A coreless motor of 0.04 W drives the gears of a solar toy, and this pinion sits on its shaft. Distances are in mm from the motor's front face.

- Shaft: plain steel, 0.8 diameter, 4.0 long.
- Mating wheel: acetal, 35 teeth, module 0.3, pressure angle 20 degrees, profile shift -0.4 modules, on an axis 6.6 away. Its face runs from 0.4 to 1.7.
- The stage must reduce the speed by about 3.9.
- A fixed wall lies at 1.95, with a 3.0 hole round the shaft.
- Speed is up to 17,000 rpm. The stalled motor gives 0.054 mN m.
- It runs dry and should be quiet.
- It goes on by a straight push, with nothing added, and must not slip.
- 50,000 a year.

Ratio and centre distance leave one answer: 35 / 3.9 gives 9 teeth, and 0.3 x (35 + 9) / 2 = 6.6 mm.

So few teeth would be thin at the root, so the profile is shifted outward by 0.4 modules to match the wheel. The teeth are shortened to 0.9 modules to keep some land at the tip, and the roots are fully round. That gives 3.48 mm over the tips and 2.16 at the roots.

The length is 1.6 mm. Set 0.2 mm off the motor, it covers the whole wheel and clears the wall by 0.15.

The pinion is acetal, and moulding gives teeth and bore in one shot. Dry acetal wears and squeaks more against an acetal wheel than against another plastic, but the teeth carry at most 0.054 / 1.35 = 0.04 N, so wear should be slight; how quiet the pair is at full speed is to be tested. The bore is 0.75 mm, held to 0.03 each way, so it always grips. At nominal size it stretches by 0.05 / 0.75 = 7 %, with 0.7 mm of wall under the teeth; whether it splits with time is to be tested. A lead-in at one end starts it on the shaft.

The model, in CadQuery:

```python
"""Pinion. z = 0 is the end away from the motor, 1.8 mm from the motor's front face; z runs toward the motor, and the lead-in is at the end nearest the motor."""

import math
import cadquery as cq

LEAD_IN = 0.3
MODULE = 0.3
PRESSURE_ANGLE = 20
SHIFT = 0.4
TIP_GAP, STUB = 0.3, 0.9  # in modules; the pinions' teeth are shortened to keep a tip land
PINION_TEETH = 9
PINION_BORE, PINION_LONG = 0.75, 1.6  # the trade's bore for a 0.8 shaft


def step(length, angle):
    return length * math.cos(math.radians(angle)), length * math.sin(math.radians(angle))


def toothed(teeth, module):
    """A spur outline with a tooth on +x; each flank is an arc through three points of the involute, and each root is fully round."""
    pitch, pressure = module * teeth / 2, math.radians(PRESSURE_ANGLE)
    base, root, tip = pitch * math.cos(pressure), pitch + module * (SHIFT - 1 - TIP_GAP), pitch + module * (SHIFT + STUB)
    thick = module * (math.pi / 2 + 2 * SHIFT * math.tan(pressure))

    def half_angle(radius):
        roll = math.acos(min(base / radius, 1))
        return math.degrees(thick / (2 * pitch) + math.tan(pressure) - pressure - math.tan(roll) + roll)

    middle = base + 0.4 * (tip - base)
    wheel = cq.Workplane("XY").moveTo(*step(base, -half_angle(base)))
    for k in range(teeth):
        turn, after = 360 * k / teeth, 360 * (k + 1) / teeth
        wheel = (
            wheel.threePointArc(step(middle, turn - half_angle(middle)), step(tip, turn - half_angle(tip)))
            .lineTo(*step(tip, turn + half_angle(tip)))
            .threePointArc(step(middle, turn + half_angle(middle)), step(base, turn + half_angle(base)))
            .threePointArc(step(root, (turn + after) / 2), step(base, after - half_angle(base)))
        )
    return wheel.close()


lead_in = (
    cq.Workplane(cq.Plane(origin=(0, 0, PINION_LONG), xDir=(1, 0, 0), normal=(0, 0, -1)))
    .circle((PINION_BORE + LEAD_IN) / 2)
    .extrude(LEAD_IN, taper=30)
)

pinion = (
    toothed(PINION_TEETH, MODULE)
    .extrude(PINION_LONG)
    .cut(cq.Workplane("XY").circle(PINION_BORE / 2).extrude(PINION_LONG))
    .cut(lead_in)
)

result = pinion
```
